Owners refill a small water tank at the kitchen tap through a round hole in its lid. Close that hole so that it is easy to open with wet fingers and cannot be put in wrongly.

From the hole's centre, in mm: the hole is 14 across through a land 1.8 thick. Above the land is a round recess, 22.6 across and 2 deep. A channel 11 wide and equally deep leads from it to a finger well, which starts 17 from the centre and is 22 long. Another cover lies 0.4 above the lid, so nothing may stand proud of the recess.

A pump draws up to 40 ml a minute from the tank, which is 53 deep and otherwise airtight. The plug will be pulled daily for three years. Tap water only, at room temperature. Quantity: 300,000 a year.

A part that seals by squeeze and is pulled every day should be soft and keep its spring, so it is compression-moulded silicone.

- A ring-shaped skirt, 14.7 mm across, goes into the 14 mm hole. The 0.7 mm of squeeze both seals and holds. The skirt is hollow, with walls of about 2 mm, so it gives way easily.
- It is 4.4 mm deep. Its last 1.4 mm taper to 13.2 mm and find the hole.
- The head is 20.8 mm across and 1.8 mm thick, and lies 0.2 mm below the lid's surface.
- A tab 10 mm wide runs 22 mm out along the channel, which sets the plug's direction. It overhangs the well by 5 mm, so a fingertip gets under it.
- A 0.8 mm hole lets air in. At 40 ml a minute air passes it at 1.3 m/s, with no pressure loss worth counting. The price is that a full tank turned upside down can drip.

CAD program (CadQuery, mm):

```python
"""Tank plug."""

import cadquery as cq

FILL_D = 14
FILL_TAB = (10, 22)

r = FILL_D / 2
plug = (
    cq.Workplane("XZ")
    .polyline([(0, 0), (r - 1.8, 0), (r - 1.7, -4.4), (r - 0.4, -4.4), (r + 0.35, -3), (r + 0.35, 0), (r + 3.4, 0), (r + 3.4, 1.8), (0, 1.8)])
    .close()
    .revolve(360, (0, 0, 0), (0, 1, 0))
)
tab = (
    cq.Workplane("XY")
    .box(FILL_TAB[0], FILL_TAB[1], 1.8, centered=(True, False, False))
    .edges("|Z")
    .fillet(3)
)
plug = plug.union(tab)
plug = plug.faces(">Z").workplane(origin=(0, 0, 0)).hole(0.8)  # lets air in as the pump draws

result = plug
```
